Two of these bars, plus and return, carry the output of a 12 V supply along its circuit board. Datum: the board's top face, at the middle of the bar's length; y along the bar to the rear, z up, mm.

- 250 A continuous, in a forced air stream along y.
- Board 1.6 thick, with six plated slots 8.8 × 4.5 at 11.5 pitch, centred on the datum; the bar is soldered there.
- On the plus bar, a flat transformer terminal is soldered to the side, y −33 to −26, z 5 to 29.
- A fan hangs over the rear: from y 7 back, its underside at z 19.4.
- Live mains-side screws end at z 37.6 above the bar; keep 4 mm away.
- The transformer's winding ends at y −38; a panel stands at y 45.
- 40,000 a year.

Standing on edge, a bar takes little board width and shows both faces to the air. It is copper strip 4 mm thick, which fits the 4.5 slots, blanked flat and tinned for soldering; no bend is needed.

The height follows the room. At the front it is 32, which covers the transformer's terminal and leaves 5.6 to the live screws. From y 4, 3 mm ahead of the fan, it drops to 18 and passes 1.4 below the fan.

The low part governs: 18 × 4 = 72 mm², so 3.5 A/mm² at 250 A. Even with the full current over the whole 66 mm length, the loss stays under 1 W.

Six tabs, 6 × 4 each, share the current into the board at under 2 A/mm² if it divides evenly. They reach 3.5 down, so 1.9 stands out below for the solder.

The part in OpenSCAD (millimetres):

```openscad
/*
Busbar. Tall in the fan's stream, low under the fan.

The origin is the brief's datum, but the bar lies along x here: x to the rear is the brief's y.
*/

$fn = 96;

LENGTH = 255;
SHEET = 1;
FAN_DEPTH = 38;
// the bar's front edge, from the front of the supply's case, and how far the bar stands above and below the board's top
PLATE_Y = 176;
PLATE_HEIGHT = 32;
PLATE_TAB = 3.5;
BUSBAR = [66, 4, 18];
BUSBAR_TABS = [6, 6, 11.5];  // count, width, pitch

length = BUSBAR[0];
thick = BUSBAR[1];
low = BUSBAR[2];
step = LENGTH - SHEET - FAN_DEPTH - 3 - PLATE_Y - length / 2;
plate_fillet = 2;
tab_fillet = 1.5;
eps = 0.01;

// Tabs that are soldered through the board.
module plate_tabs(count, width, pitch) {
    for (i = [0 : count - 1])
        translate([(i - (count - 1) / 2) * pitch, (3 - PLATE_TAB) / 2])
            offset(r = tab_fillet)
                square([width - 2 * tab_fillet, 3 + PLATE_TAB - 2 * tab_fillet], center = true);
}

// The outline is rounded with a surplus below, which is cut off to leave the bottom corners sharp.
module plate() {
    surplus = 2 * plate_fillet;
    difference() {
        offset(r = -plate_fillet)
            offset(r = 2 * plate_fillet)
                offset(delta = -plate_fillet)
                    polygon([
                        [-length / 2, -surplus],
                        [length / 2, -surplus],
                        [length / 2, low],
                        [step, low],
                        [step, PLATE_HEIGHT],
                        [-length / 2, PLATE_HEIGHT],
                    ]);
        translate([-length / 2 - eps, -surplus - eps])
            square([length + 2 * eps, surplus + eps]);
    }
}

rotate([90, 0, 0])
    linear_extrude(height = thick, center = true)
        union() {
            plate();
            plate_tabs(BUSBAR_TABS[0], BUSBAR_TABS[1], BUSBAR_TABS[2]);
        }
```
